- The visible top of a two-door wardrobe cabinet, in a wood look; 1,000 a year, for a heated bedroom.
- Datum: middle of the cabinet's width and of its sides' 500 mm depth.
- It lies on two sides, 16 mm thick, with outer faces 731 mm apart. Each has four 8 mm dowels in its upper edge, at ±64 and ±192 mm, standing up 15 mm.
- A back panel is nailed against its rear edge, at 250 mm behind the datum.
- The closed doors' faces are 272.5 mm in front of the datum, and their upper edges 2 mm below the top. They should look covered.
- Another cabinet stands 10 mm to the right, with the same kind of top.
- A wall bracket is screwed underneath, 200 mm behind the datum, by two 3.5 mm screws 24 mm apart that reach 19 mm in. They are pulled down with up to 590 N together, and backwards with 270 N.
- Visible edges get a 0.5 mm band.

The bracket's screws settle the thickness. They reach 19 mm in and need pilots 20 mm deep, so I use 25 mm MDF, which leaves 5 mm above them. It comes faced in oak effect, which saves a finishing step.

The board is 734 × 526.5 mm. With its band it overhangs each side by 2 mm, so two such tops leave 6 mm of the 10 mm gap open. At the front it reaches 277 mm, 4.5 mm beyond the doors, and covers their upper edges.

The lower front edge is rounded to 10 mm, a shape that a stock cutter makes and the thin band can follow. The panel is sawn, then shaped and bored on the router.

All holes are in the underside, so none show. Eight are for dowels, 8 mm across and 16 mm deep, which gives the glue 1 mm of room. The two bracket pilots are 2.5 mm across.

CAD program (OpenSCAD, mm):

```openscad
// Wide top.

$fn = 96;

DEPTH = 500;  // of the sides
BOARD = 16;
TOP_BAND = 0.5;
DOOR_W = 364;
DOOR_GAP = 3;
WIDE = 2 * DOOR_W + DOOR_GAP;
TOP_T = 25;  // thickness
TOP_END = 2;  // overhang past the sides
TOP_FRONT = 27;  // overhang past the side boards
TOP_NOSE = 10;  // round under its front edge
SYSTEM = 32;
DOWEL_D = 8;
DOWEL_L = 30;
PILOT_D = 2.5;
TOP_PILOT_DEPTH = 20;
TOP_DOWELS = 4;  // a top is glued on these at each end, as no machine here bores a flat cam seat in a side
TOP_DOWEL_PITCH = 4 * SYSTEM;
TOP_DOWEL_DEPTH = DOWEL_L / 2 + 1;  // in both boards
BRACKET_SLOT_AT = 35;
BRACKET_PITCH = 24;
STANDOFF = 30;
SKIRTING = 15;  // as set
BRACKET_Y = DEPTH / 2 + SKIRTING - STANDOFF;

eps = 0.01;

// A top less the thickness of its band, underside on z = 0.
module top_form(width, band) {
    length = width + 2 * (TOP_END - band);
    depth = DEPTH + TOP_FRONT - band;
    front = DEPTH / 2 - depth;

    translate([-length / 2, 0, 0])
        rotate([90, 0, 90])
            linear_extrude(length)
                hull() {
                    translate([front + TOP_NOSE, TOP_NOSE])
                        circle(r = TOP_NOSE);
                    translate([front, TOP_NOSE])
                        square([depth, TOP_T - TOP_NOSE]);
                    translate([front + TOP_NOSE, 0])
                        square([depth - TOP_NOSE, TOP_T]);
                }
}

module dowel_holes(width) {
    for (x = [-1, 1] * (width - BOARD) / 2, i = [0 : TOP_DOWELS - 1])
        translate([x, (i - (TOP_DOWELS - 1) / 2) * TOP_DOWEL_PITCH, -eps])
            cylinder(d = DOWEL_D, h = TOP_DOWEL_DEPTH + eps);
}

module bracket_pilots() {
    for (x = [-1, 1] * BRACKET_PITCH / 2)
        translate([x, BRACKET_Y - BRACKET_SLOT_AT, -eps])
            cylinder(d = PILOT_D, h = TOP_PILOT_DEPTH + eps);
}

module top(width) {
    difference() {
        top_form(width, TOP_BAND);
        dowel_holes(width);
        bracket_pilots();
    }
}

top(WIDE);
```
